One member has to carry the upper body of a leaning display figure above its cabinet. The datum is the lower axis at the board, z up and x to the right. At the bottom a vertical 16 mm bore holds the member from z = 0 to 25 mm, with a key screw from +x at z = 10 mm. At the top a 16 mm socket, 22 mm deep, leans 17.4° toward +x; its floor is centred at x = 20, z = 319 mm, and its key screw comes from the figure's back, at a bearing of 113° from +x toward the cabinet's rear, 6 mm short of that floor. Both key screws are M4. A 16 mm collar under the skirt's support slides on from below and is clamped between z = 177 and 190 mm. Seats of the torso close round the leaning axis from 20 mm above the point where the two axes meet. The member takes 25 N in any direction at z = 555 mm, or 100 N down, 90 mm off the lower axis. Twenty a year, indoors.

The two axes meet at about z = 255 mm, so one bend joins them, and a tube does it without a welded corner. A 15.88 mm (5/8 in) steel tube slides into both 16 mm bores.

The worst section is at the top of the lower bore. The side push acts 530 mm above it: 25 × 530 = 13,250 N mm. With a 1.5 mm wall the section modulus is 223 mm³, so the stress is 59 MPa against a yield of 235 MPa. The 100 N press gives only 9,000 N mm.

The bend has a 50 mm radius, about three diameters, which is gentle for this wall. It uses 50 × tan 8.7° = 7.7 mm of each leg, so the tube is straight again before the torso's seats begin at 20 mm. A radius above about 130 mm would run into them.

A 4.1 mm hole through one wall at each end takes the key screws. Both holes are drilled after bending, so that their bearings are right relative to the lean.

CAD program (OpenSCAD, mm):

```openscad
// Post. The lower axis is x = y = 0; the board, z = 0 in the brief, lies at z = TOP_Z = 155 here.

$fn = 192;
EPS = 0.01;

TOP_Z = 155;
SHEET = 2;
// she is turned to her left, and leans from the waist
FACING = 25;
LEAN = 16;
STOOP = 7;
WAIST_Z = 445;
POST_D = 15.88;
POST_WALL = 1.5;
POST_BEND_R = 50;
POST_KNEE = -32;
POST_X = 18;
POST_Y = 3;
SHELF_Z = 47;
SOCKET_L = 32;
SOCKET_DEEP = 22;

// The knee's height, and the way the post turns there to follow the spine
KNEE_Z = WAIST_Z - POST_X * sin(LEAN)
    + (POST_Y * sin(STOOP) + POST_KNEE * cos(STOOP)) * cos(LEAN);
BEND = acos(cos(STOOP) * cos(LEAN));
BEND_HEADING = FACING + atan2(-sin(STOOP), cos(STOOP) * sin(LEAN));
BEND_SETBACK = POST_BEND_R * tan(BEND / 2);

// Heights along the spine, from the knee
SOCKET_Z = SHELF_Z - SHEET - POST_KNEE;
POST_END = SOCKET_Z - SOCKET_L + SOCKET_DEEP;

FLANGE_SET_Z = 10;
SOCKET_SET_Z = -SOCKET_L + 16;
SET_D = 4.1;

// A hole from the origin down along -z, open at the top
module bore(d, depth) {
    translate([0, 0, -depth])
        cylinder(d = d, h = depth + EPS);
}

// A bent rod along the post's line, longer by extra at both ends
module bent(d, extra = 0) {
    rotate([0, 0, BEND_HEADING]) {
        translate([0, 0, TOP_Z - extra])
            cylinder(d = d, h = KNEE_Z - BEND_SETBACK - TOP_Z + extra + EPS);

        translate([POST_BEND_R, 0, KNEE_Z - BEND_SETBACK])
            rotate([90, 0, 180])
                rotate_extrude(angle = BEND)
                    translate([POST_BEND_R, 0])
                        circle(d = d);

        translate([0, 0, KNEE_Z])
            rotate([0, BEND, 0])
                translate([0, 0, BEND_SETBACK - EPS])
                    cylinder(d = d, h = POST_END - BEND_SETBACK + extra + EPS);
    }
}

// From the knee: z along the spine, x across the shoulders
module torso() {
    translate([0, 0, KNEE_Z])
        rotate([0, 0, FACING])
            rotate([0, LEAN, 0])
                rotate([STOOP, 0, 0])
                    children();
}

difference() {
    bent(POST_D);
    bent(POST_D - 2 * POST_WALL, extra = 1);

    // flange set screw
    translate([POST_D / 2, 0, TOP_Z + FLANGE_SET_Z])
        rotate([0, 90, 0])
            bore(SET_D, POST_WALL + 1);

    // socket set screw
    torso()
        translate([0, POST_D / 2, SOCKET_Z + SOCKET_SET_Z])
            rotate([-90, 0, 0])
                bore(SET_D, POST_WALL + 1);
}
```
